The battery slides sideways out of its case, and this lid has to keep it in. Students remove it with one screwdriver.

Take the lid's screw as datum, with the case's flat side behind. The screw is a 2.9 x 9.5 tapping screw with a 5.6 mm head. The battery's mouth, 18.4 wide and 28.7 high, is centred 18 mm below and 2.5 mm forward of it. An oval key on the case, 11.4 x 6.9 and 1.5 mm high, stands 19 mm above the screw.

A deck closes off the space 24.6 mm above the screw, and the chassis plate lies 37 mm below. The flat side runs from 16.5 mm forward to 23.5 mm aft. The battery, two soft lithium-polymer pouch cells in shrink-wrap, weighs 78 g; allow for a 10 g knock, about 8 N outward. It need not seal. Twenty a year.

A single screw can let a lid swing, so an oval eye, 12 x 7.5 mm, drops over the case's key. With 0.3 mm of play all round, it goes on by hand and can't turn.

I print it flat on its back in PETG, 3 mm thick. Above the screw the outline is lobed, 32 mm wide with a 20 mm waist. Below the screw, across the battery's mouth, it is a plain rectangle without an eye, 32 mm wide and ending 33.8 mm down. A second eye to match the upper one would start 15 mm below the screw and look onto the pack, so a screwdriver that slips could go through it, pierce a pouch cell and start a fire. Lobes down there would leave small parts of the mouth uncovered, which is fine for a stop that needn't seal, but not over pouch cells. At a forward waist the slit would be up to 1.7 mm wide, and the lower forward corner would be open too, so the tip of a small screwdriver could reach the pack there as well. The rectangle overlaps the mouth by at least 1.5 mm, stays on the flat side's width and clears the chassis plate by 3.2 mm.

In a knock, 8 N x 18 mm = 144 N mm bends the lid at the screw. With 24 mm of width left beside the 8 mm head seat, that is 4 MPa, little for PETG. The seat is 0.8 mm deep and leaves 7.3 mm of screw for the case.

The top is cut flat, 0.6 mm under the deck. Only 1.25 mm remains above the eye, but that edge just locates.

The model is in build123d:

```python
"""Battery lid. Lobed above its screw, a plain rectangle below; x runs aft and y up from the screw."""

from build123d import *

CUT = Mode.SUBTRACT
m3_hole = 3.2
washers = {2: (2.2, 5, 0.3), 6: (6.4, 12, 1.6)}  # ISO 7089: bore, across, thick
washer_t = washers[6][2]
wheel_d = 65
axle_z = wheel_d / 2
case_h = 23
plate_t = 3
plate_z = axle_z + case_h / 2
plate_top = plate_z + plate_t
long_nut = 20
upper_z = plate_top + washer_t + 3 * long_nut
lid_t = 3
lobe_z = 84
lobe_step = 19
lobe_w = 32
waist_w = 20
lobe_share = 0.6
eye_size = (12, 7.5)
lid_seat = 0.8
sleeve_wall = 1.5
tunnel_h = 3.2
pack_z = plate_top + tunnel_h + sleeve_wall
pack_top = upper_z  # the upper deck rests on the case

end, foot = pack_top - 0.6 - lobe_z, pack_z - sleeve_wall - lobe_z
crests = [Vector(lobe_w / 2, k * lobe_step) for k in (0, 1)]
with BuildPart() as lid:
    with BuildSketch():
        with BuildLine():
            for crest, way in ((crests[0], 1), (crests[1], -1)):
                waist = Vector(waist_w / 2, crest.Y + way * lobe_step / 2)
                turn = crest + (waist - crest) * lobe_share
                TangentArc(crest, turn, tangent=(0, way))
                TangentArc(waist, turn, tangent=(0, -way))
            # The upper lobe ends under the deck; the rectangle covers the whole of the pack's mouth, to keep screwdrivers off the cells
            TangentArc(crests[1], (lobe_w / 2 - 2.5, end), tangent=(0, 1))
            Line((lobe_w / 2 - 2.5, end), (0, end))
            Polyline((lobe_w / 2, 0), (lobe_w / 2, foot), (0, foot))
            mirror(about=Plane.YZ)
        make_face()
        with Locations((0, lobe_step)):
            Ellipse(eye_size[0] / 2, eye_size[1] / 2, mode=CUT)
    extrude(amount=lid_t, dir=(0, 0, 1))
    with Locations((0, 0, lid_t)):
        CounterBoreHole(m3_hole / 2, 4, lid_seat)

result = lid.part
```
